Design the lid of the connection box on a bag-handling gantry. The box is 160 × 260 mm outside with 8 mm corner radii. It has four M6 threads, 72 mm either side of the middle and 122 mm above and below it, in corner bosses 16 mm square.

The lid carries:
- two bulkhead sockets, each with a 43 × 113 mm flange, a body of 32 × 83 mm behind it, and four M4 screws at 32 × 103 mm;
- an emergency stop button with a 22 mm barrel, a 40 mm head and a nut behind;
- an M6 earth connection with a ring lug on the inside.

The sockets stand upright, side by side. The box hangs 1.2 m above the floor in a dusty hall, so the lid takes the pull of heavy plugs and a hard slap on the button. Twenty a year.

The lid is a 160 × 260 mm plate with the box's own corner radius, laser cut from 4.76 mm S235. That thickness takes M4 threads directly, so the sockets need no loose nuts, and it stays stiff under a plug's pull.

The socket openings are 35 × 86 mm, 1.5 mm clear of the body all round. They stand 30 mm either side of the middle, which leaves 17 mm between the flanges. Both sit 10 mm below centre to make room above for the stop button: its 22.3 mm hole is 92 mm up, so the 40 mm head clears the flanges by 25 mm.

The M6 earth thread is at the bottom, 100 mm below the middle. The threads and the earth washer's place are masked when the plate is painted, because paint there would break the contact. Four 6.6 mm holes match the box.

The part in build123d (millimetres):

```python
"""Plug panel. The plug box's lid, with two bulkhead sockets, the stop button and an earth screw."""

from itertools import product as every
from typing import NamedTuple
from build123d import *

X, Y, Z = Vector(1, 0, 0), Vector(0, 1, 0), Vector(0, 0, 1)
ON, UNDER = (Align.CENTER, Align.CENTER, Align.MIN), (Align.CENTER, Align.CENTER, Align.MAX)


class Holes(NamedTuple):
    """Like holes, from `mouths` against `out`. kind: drill, tap, ream or sink (counterbored for a cap screw of size d)."""
    kind: str
    d: float
    mouths: list
    depth: float
    out: Vector = Z
    blind: bool = False
    pitch: float = 0


def both(a):
    return -a, a


def grid(xs, ys, zs):
    return list(every(*(v if isinstance(v, (tuple, list)) else [v] for v in (xs, ys, zs))))


T5 = 4.76
CLEAR = {5: 5.5, 6: 6.6, 8: 9, 10: 11, 12: 13.5, 16: 17.5, 20: 22}  # ISO 273 medium
SINK = {8: (15, 9), 10: (18, 11), 12: (20, 13)}  # counterbores for ISO 4762: diameter, depth
BOX_W = 160
BOX_H = 260
BOX_BOSS = 16
PANEL_T = T5
LID_SPOTS = grid(both(BOX_W / 2 - BOX_BOSS / 2), both(BOX_H / 2 - BOX_BOSS / 2), 0)
EARTH_AT = (0, -100, 0)
SOCKET_X = 30
SOCKET_Y = -10
SOCKET_CUT = (35, 86)
SOCKET_SPOTS = grid(both(32 / 2), both(103 / 2), 0)
STOP_Y = 92
STOP_HOLE = 22.3


def at(point, along=X, up=Z):
    return Plane(Vector(point), x_dir=along, z_dir=up).location


def seats(holes, lift=0):
    """Where a screw's head lies on each of these holes."""
    down = SINK[holes.d][1] if holes.kind == "sink" else 0
    return [at(Vector(p) + holes.out * (lift - down), Y if abs(holes.out.X) else X, holes.out) for p in holes.mouths]


def drill(*groups):
    for holes in groups:
        with Locations(*seats(holes)):
            if holes.kind == "sink":
                Cylinder(SINK[holes.d][0] / 2, SINK[holes.d][1], align=ON, mode=Mode.SUBTRACT)
            Cylinder((CLEAR[holes.d] if holes.kind == "sink" else holes.d) / 2, holes.depth, align=UNDER, mode=Mode.SUBTRACT)


PANEL_TAPS = Holes("tap", 4, [(x + u, SOCKET_Y + v, PANEL_T) for x in both(SOCKET_X) for u, v, _ in SOCKET_SPOTS], PANEL_T)
PANEL_EARTH = Holes("tap", 6, [(*EARTH_AT[:2], PANEL_T)], PANEL_T)  # its thread is masked from the paint

with BuildPart() as part:
    with BuildSketch():
        RectangleRounded(BOX_W, BOX_H, BOX_BOSS / 2)
        with Locations(*grid(both(SOCKET_X), SOCKET_Y, 0)):
            RectangleRounded(*SOCKET_CUT, 2, mode=Mode.SUBTRACT)
        with Locations((0, STOP_Y)):
            Circle(STOP_HOLE / 2, mode=Mode.SUBTRACT)
        with Locations(*LID_SPOTS):
            Circle(CLEAR[6] / 2, mode=Mode.SUBTRACT)
    extrude(amount=PANEL_T)
    drill(PANEL_TAPS, PANEL_EARTH)

result = part.part
```
